- Inner deck of a small drone's body: it clamps four arm sockets and carries the computer. 120 a year.
- Datum: body centre, x right, y forward, mm; symmetric unless noted.
- Lies inside the hull's 2 mm wall. Outer corners of the hull: (42, -88), (59, -45), (42, -21), (42, 35), (58, 42), (57, 60), (44.5, 104).
- M3 socket screws at (±35.7, -66.9), (±45.1, -44.8), (±45.1, 42.8), (±35.7, 64.9); M3 arm screws at (±40.4, -55.9), (±40.4, 53.9). The rear six must end flush, in holes of a gasket.
- M3 canopy screws at (±30, -82).
- Computer below: M2.5 at (±19, -70.5) and (±19, -23.5); its 30 mm square heat spreader rises at (0, -47).
- 8 mm grommet at (-6, -4). A lidar plug, 14.5 across, and a coax pass near (0, 15) and (15, 15).
- A tilted lidar mount, 48 wide, crosses deck height from y 63 forward, and the lidar on it, 65 wide, from y 69.
- A knock puts 175 N in-plane through one socket.

Everything here is a flat pattern of holes, so I rout it from 2 mm phenolic laminate, with no tooling to pay for.

The outline stays 0.3 mm inside the hull wall, so the plate drops in. Two M3 screws share the 175 N knock: 175 / (2 × 3 × 2) is about 15 MPa of bearing at the front sockets. At the rear ones half the countersinks' depth doesn't count, and 175 / (2 × 3 × 1.17) is about 25 MPa. Both are low for the laminate.

The six rear holes are countersunk to 6.7 mm across. That takes 1.7 of the 2 mm, so these screws must not be overtightened.

A 31 mm square opening lets the heat spreader through. The 34 x 21 mm window passes the lidar's plug without taking it off its cable.

The front edge ends at y 68.5, just short of the lidar, with a notch 52 mm wide back to y 60 that clears its mount. This leaves 1.9 mm of laminate ahead of the foremost socket holes. It is the thinnest edge on the plate, but it holds: one screw's half of the knock, 88 N, shears it on two planes, and 88 / (2 × 1.9 × 2) is about 12 MPa, which is low for the laminate.

The model, in build123d:

```python
"""Deck plate."""

import math
from build123d import *

SIDES = (1, -1)  # right, left
M3_CLEAR = 3.4
M25_CLEAR = 2.9
SUNK_D = 2.24 * 3
ROTOR_X, ROTOR_Y = 149, {"rear": -102, "front": 100}
ARM_SWEEP = 23
ARM_L = 108
SOCKET = (20, 30, 25)
SOCKET_SCREW = 12
WALL = 2
PLATE_T = 2
PLAN = [(42, -88, 7), (59, -45, 5), (42, -21, 4), (42, 35, 3), (58, 42, 5), (57, 60, 30), (44.5, 104, 24), (28, 124, 20)]  # right half: x, y, corner radius
REAR_POST = (30, -82)
DECK_FRONT = 68.5
DECK_NOTCH = (26, 60)
DECK_WINDOW, DECK_WINDOW_Y = (34, 21), 19.5  # passes the lidar's plug and the coax
COOLER_Y = -47
COMPUTER_HOLES = (38, 47)
SPREADER = 30
FAN_WAY = (-6, -4)
GROMMET_HOLE = 8


def polar(centre, radius, angle):
    return centre[0] + radius * math.cos(math.radians(angle)), centre[1] + radius * math.sin(math.radians(angle))


def both(*points):
    """Points of the right side, each followed by its twin on the left."""
    return [(side * p[0], *p[1:]) for p in points for side in SIDES]


def grid(pitch, y=0):
    return both((pitch[0] / 2, y - pitch[1] / 2), (pitch[0] / 2, y + pitch[1] / 2))


INWARD = {"rear": 180 - ARM_SWEEP, "front": 180 + ARM_SWEEP}  # from the right rotors to the body
SOCKET_AT = {end: polar((ROTOR_X, y), ARM_L + SOCKET[0] / 2, INWARD[end]) for end, y in ROTOR_Y.items()}
PILLARS = both(*[polar(SOCKET_AT[end], SOCKET_SCREW, INWARD[end] + turn) for end in ROTOR_Y for turn in (90, -90)])
ARM_SCREWS = both(*SOCKET_AT.values())
SUNK_SCREWS = PILLARS[:4] + ARM_SCREWS[:2]  # the rear ones end flush, in the gasket's holes


def outline(corners, inset=0):
    """A sketch through anticlockwise corners (x, y, radius), drawn in by inset."""
    points, arcs = [Vector(x, y) for x, y, _ in corners], []
    for k, p in enumerate(points):
        a, b = (p - points[k - 1]).normalized(), (points[(k + 1) % len(points)] - p).normalized()
        radius = max(corners[k][2] - math.copysign(inset, a.cross(b).Z), 0.6)
        corner = p + Vector(-a.Y - b.Y, a.X + b.X) * (inset / (1 + a.dot(b)))
        run = radius * math.tan(math.radians(a.get_angle(b)) / 2)
        arcs.append((corner - a * run, a, corner + b * run))
    with BuildSketch() as sketch:
        with BuildLine():
            for k, (start, way, end) in enumerate(arcs):
                Line(arcs[k - 1][2], start)
                TangentArc(start, end, tangent=way)
        make_face()
    return sketch.sketch


def whole(half):
    return [*half, *[(-p[0], *p[1:]) for p in reversed(half)]]


def plan(inset=0):
    return outline(whole(PLAN), inset)


with BuildPart() as plate:
    with BuildSketch():
        add(plan(WALL + 0.3))
        with Locations((0, DECK_FRONT)):
            Rectangle(200, 100, align=(Align.CENTER, Align.MIN), mode=Mode.SUBTRACT)
        with Locations((0, DECK_NOTCH[1])):
            RectangleRounded(2 * DECK_NOTCH[0], 40, 3, align=(Align.CENTER, Align.MIN), mode=Mode.SUBTRACT)
        with Locations((0, COOLER_Y)):
            RectangleRounded(SPREADER + 1, SPREADER + 1, 3, mode=Mode.SUBTRACT)
        with Locations(*PILLARS, *ARM_SCREWS, *both(REAR_POST)):
            Circle(M3_CLEAR / 2, mode=Mode.SUBTRACT)
        with Locations(*grid(COMPUTER_HOLES, COOLER_Y)):
            Circle(M25_CLEAR / 2, mode=Mode.SUBTRACT)
        with Locations(FAN_WAY):
            Circle(GROMMET_HOLE / 2, mode=Mode.SUBTRACT)
        with Locations((0, DECK_WINDOW_Y)):
            RectangleRounded(*DECK_WINDOW, 4, mode=Mode.SUBTRACT)
    extrude(amount=PLATE_T)
    with Locations(*[(x, y, PLATE_T) for x, y in SUNK_SCREWS]):
        CounterSinkHole(M3_CLEAR / 2, SUNK_D / 2, counter_sink_angle=90)

result = plate.part
```
